- Swings a plastic guard back over a planer's knives as soon as the board has passed.
- Datum: the guard's pivot axis, and the upper face of the plate that carries it.
- Inside the spring: a 12 mm collar up to 3 mm high, then the guard's hub, 12.8 mm widening to 13.1 mm. The guard's roof is 16.5 mm up, and its pocket is 17.5 mm wide.
- Fixed end: a 6 mm post, 9 mm high, 18 mm from the pivot.
- Moving end: the inner wall of the guard's rim, 26 mm from the pivot.
- Swing: 100 degrees, clockwise from above as the guard shuts.
- Torque: at least 120 N mm shut, to overcome friction and dust; at most 500 N mm wide open, so that light boards still pass.
- 30,000 a year.

Torque may only rise about fourfold over a long swing of 100 degrees, so the spring needs many turns and a good deal of winding before the guard is even shut. I use 1.5 mm spring steel wire, 7.66 turns at 15 mm mean diameter when the guard is wide open. The rate is 206,000 x 1.5⁴ / (64 x 15 x 7.66) = 142 N mm per radian, or 2.5 per degree.

Wound 70 degrees when shut and 170 wide open, it gives about 173 and 420 N mm. Wide open the wire sees 32 x 420 / (π x 1.5³) = 1,270 MPa, so it must be a high-tensile spring grade.

The coil is tightest with the guard open. It then measures 13.5 mm inside and still clears the hub. The program draws it in this state. The free spring has 170 degrees less, so it must be coiled with 7.18 turns at 16.0 mm mean diameter and 2.03 mm pitch; coiled as drawn, it would bind on the hub. A pitch of 1.9 mm keeps the turns apart and lifts the upper leg into the guard, while the lower one lies just above the plate. The legs are 17 mm long to the post and 25 mm to the rim. The wire is blackened.

The part in CadQuery (millimetres):

```python
"""Guard spring, drawn wound by 170 degrees, as it is with the guard wide open; not its free form.

The z axis is the guard's pivot; z = 0 is the lower leg's centre line, 0.8 mm above the plate.
"""

import math
import cadquery as cq

GUARD_SPRING = (1.5, 15, 2756, 1.9, 17, 25)


def torsion_spring(wire, mean, angle, pitch, first, last):
    height = pitch * angle / 360
    coil = cq.Wire.makeHelix(pitch, height, mean / 2)
    a = math.radians(angle)
    start = cq.Plane(origin=(mean / 2, 0, 0), xDir=(0, 0, 1), normal=(0, 1, 0))
    end = cq.Plane(
        origin=(mean / 2 * math.cos(a), mean / 2 * math.sin(a), height),
        xDir=(0, 0, 1),
        normal=(-math.sin(a), math.cos(a), 0),
    )
    first_leg = cq.Workplane(start).circle(wire / 2).extrude(-first)
    last_leg = cq.Workplane(end).circle(wire / 2).extrude(last)
    return (
        cq.Workplane(start)
        .circle(wire / 2)
        .sweep(cq.Workplane(obj=coil), isFrenet=True)
        .union(first_leg)
        .union(last_leg)
    )


result = torsion_spring(*GUARD_SPRING)
```
